For a 25:1 worm reducer built 2,000 times a year, design the toothed ring that the worm drives. The worm lies 130 mm from the wheel's axis and square to it, with two right-hand starts, a 27.65 mm lead, 40 mm pitch and 49 mm tip diameters, 20 degree flanks and a thread 7.25 mm thick at the pitch line. Inside, the ring must lock to an iron disc 192 mm across and 16 thick, centred on the same mid-plane, with ten round notches 8 mm deep in its edge. The worm pushes with up to 9.1 kN, in either direction, sliding at 3 m/s in hot polyglycol oil, and the finished wheel has to go in through a 232 mm opening.

Sliding at 3 m/s under load calls for tin bronze, and I estimate the contact pressure at about 325 MPa. That is above what sand-cast bronze stands, so CuSn12 is cast between iron chills, in a ceramic shell round the disc itself. It fills the notches and covers the disc's sides by 10 mm each, down to a 172 mm bore.

The lead and ratio give 50 teeth. They wrap the worm across a 36 mm width and touch it along lines, where straight-cut teeth would touch at points. They are milled on five axes and polished, which is slow. Toward the edges each flank falls back by 0.06 mm, so small misalignment doesn't load the corners.

A tooth is 6.3 mm thick at the pitch line; even alone it sees 9,100 / (36 x 6.3) = 40 MPa of shear. Below the roots 8 mm of bronze remains over the disc. The outside is 230 mm, which passes the opening.

The model, in FreeCAD:

```python
"""Worm wheel rim. A throated bronze ring, chill-cast onto the hub. Its teeth are milled on five axes and polished, not plunge-hobbed"""

import FreeCAD as App
import Part
from FreeCAD import Vector
from math import asin, atan, cos, degrees, hypot, pi, radians, sin, sqrt, tan

CENTRES = 130
MODULE = 4.4
STARTS = 2
TEETH = 50
PRESSURE_ANGLE = 20
AXIAL_PITCH, WHEEL_PITCH_D = pi * MODULE, TEETH * MODULE
LEAD, RATIO, WORM_PITCH_D = STARTS * AXIAL_PITCH, TEETH / STARTS, 2 * CENTRES - WHEEL_PITCH_D
WORM_TIP_D = 49
THREAD_T = 7.5  # the worm's thread, 7.25, and 0.25 of backlash
ROOT_ROOM = 1.5
CROWNING = 0.06
POCKET_DRAFT = 2
DISC_D, DISC_T, NOTCHES, NOTCH_D, NOTCH_CIRCLE = 192, 16, 10, 24, 200  # the bronze is cast into the notches
WHEEL_D, WHEEL_W, WHEEL_CHAMFER, THROAT_R, RIM_BORE_D = 230, 36, 2, 16, 172
FLANK_ROOT, FLANK_TIP = WORM_TIP_D / 2 + 0.2, CENTRES - WHEEL_D / 2  # from the worm's axis

ORIGIN, X_AXIS, Z_AXIS = Vector(0, 0, 0), Vector(1, 0, 0), Vector(0, 0, 1)


def turned(*corners):
    """A body of revolution about z, from corners (radius, z)."""
    points = [Vector(r, 0, z) for r, z in corners]
    section = Part.Face(Part.makePolygon(points + points[:1]))
    return section.revolve(ORIGIN, Z_AXIS, 360)


def half_notch():
    """The upper half of a notch about z. It widens with the draft and flares into the rounded edge of the disc."""
    web, draft, radius = DISC_T / 2, radians(POCKET_DRAFT), 2
    flare = NOTCH_D / 2 + web * tan(draft) + radius * tan((pi / 2 - draft) / 2)
    start, middle, end = (
        Vector(flare - radius * cos(a), 0, web - radius + radius * sin(a))
        for a in (draft, (draft + pi / 2) / 2, pi / 2)
    )
    foot, top = Vector(NOTCH_D / 2, 0, 0), Vector(0, 0, web)
    section = Part.Wire([
        Part.LineSegment(ORIGIN, foot).toShape(),
        Part.LineSegment(foot, start).toShape(),
        Part.Arc(start, middle, end).toShape(),
        Part.LineSegment(end, top).toShape(),
        Part.LineSegment(top, ORIGIN).toShape(),
    ])
    return Part.Face(section).revolve(ORIGIN, Z_AXIS, 360)


def hub_insert():
    """The hub's disc as it goes into the rim's mould, with its edge turned clean."""
    disc = Part.makeCylinder(DISC_D / 2, DISC_T, Vector(0, 0, -DISC_T / 2))
    disc.rotate(ORIGIN, Z_AXIS, 180 / NOTCHES)  # the seam falls in a notch
    upper = half_notch().translated(Vector(NOTCH_CIRCLE / 2, 0, 0))
    lower = upper.rotated(ORIGIN, X_AXIS, 180)
    notches = [half.rotated(ORIGIN, Z_AXIS, (k + 0.5) * 360 / NOTCHES) for k in range(NOTCHES) for half in (upper, lower)]
    return disc.cut(notches)


def wheel_flank(reach, z, way):
    """Where the worm's flank, so far below its axis and in the plane z, touches that side of the wheel's gap on +x."""
    pitch, rise, lean, r = WHEEL_PITCH_D / 2, LEAD / (2 * pi), tan(radians(PRESSURE_ANGLE)), hypot(reach, z)
    half_thread = THREAD_T / 2 - (r - WORM_PITCH_D / 2) * lean + CROWNING * (2 * z / WHEEL_W) ** 2
    slope = way * lean * reach / r + rise * z / r**2
    contact = Vector(CENTRES - reach, (pitch + reach - CENTRES) / slope, z)
    roll = (way * half_thread + rise * atan(z / reach) - contact.y) / pitch
    return App.Rotation(Z_AXIS, degrees(roll)).multVec(contact)


def gap_middle(r, z):
    """The middle of that gap in the plane z, at r from the worm's axis."""
    return App.Rotation(Z_AXIS, degrees(asin(z / r)) / RATIO).multVec(Vector(CENTRES - sqrt(r**2 - z**2), 0, z))


def flank_edge(points):
    curve = Part.BSplineCurve()
    curve.interpolate(Points=points, Parameters=[float(k) for k in range(len(points))])
    return curve.toShape()


def root_edge(start, middle, end, start_tangent, end_tangent):
    """A cubic spline through three points, with a knot at the middle one and the given derivatives at its ends."""
    h1, h2 = (middle - start).Length, (end - middle).Length
    a, b = h1 / (h1 + h2), h2 / (h1 + h2)
    second = start + start_tangent * (h1 / 3)
    fourth = end - end_tangent * (h2 / 3)
    third = (middle - second * b**2 - fourth * a**2) * (1 / (2 * a * b))
    curve = Part.BSplineCurve()
    curve.buildFromPolesMultsKnots([start, second, third, fourth, end], [4, 1, 4], [0.0, h1, h1 + h2], False, 3)
    return curve.toShape()


def tooth_gap():
    """One gap of the wheel. It wraps the worm, so that the flanks touch along lines."""
    sections = []
    for z in (k * (WHEEL_W + 1) / 10 for k in range(-5, 6)):
        deepest, fullness = sqrt(FLANK_ROOT**2 - z**2), 1.15 + 0.4 * (2 * z / WHEEL_W) ** 2
        left, right = ([wheel_flank(deepest + (FLANK_TIP - deepest) * k / 8, z, way) for k in range(9)] for way in (1, -1))
        root = root_edge(left[0], gap_middle(WORM_TIP_D / 2 + ROOT_ROOM, z), right[0],
                         (left[0] - left[1]).normalize() * fullness, (right[1] - right[0]).normalize() * fullness)
        apex = Vector(CENTRES + MODULE, 0, z)
        sections.append(Part.Wire([
            flank_edge(left),
            root,
            flank_edge(right),
            Part.LineSegment(right[-1], apex).toShape(),
            Part.LineSegment(apex, left[-1]).toShape(),
        ]))
    return Part.makeLoft(sections, True, False, False, 8)


side, outside, inside = WHEEL_W / 2, WHEEL_D / 2, RIM_BORE_D / 2
gap = tooth_gap()
half = turned((inside, 0), (outside, 0), (outside, side - WHEEL_CHAMFER), (outside - WHEEL_CHAMFER, side), (inside + side * tan(radians(POCKET_DRAFT)), side))
half.rotate(ORIGIN, Z_AXIS, 1.75)  # the seam falls in a tooth gap
rim = half.fuse(half.rotated(ORIGIN, X_AXIS, 180))
rim = rim.cut(Part.makeTorus(CENTRES, THROAT_R))
rim = rim.cut(hub_insert())
rim = rim.cut([gap.rotated(ORIGIN, Z_AXIS, k * 360 / TEETH) for k in range(TEETH)])

result = rim
Part.show(result)
```
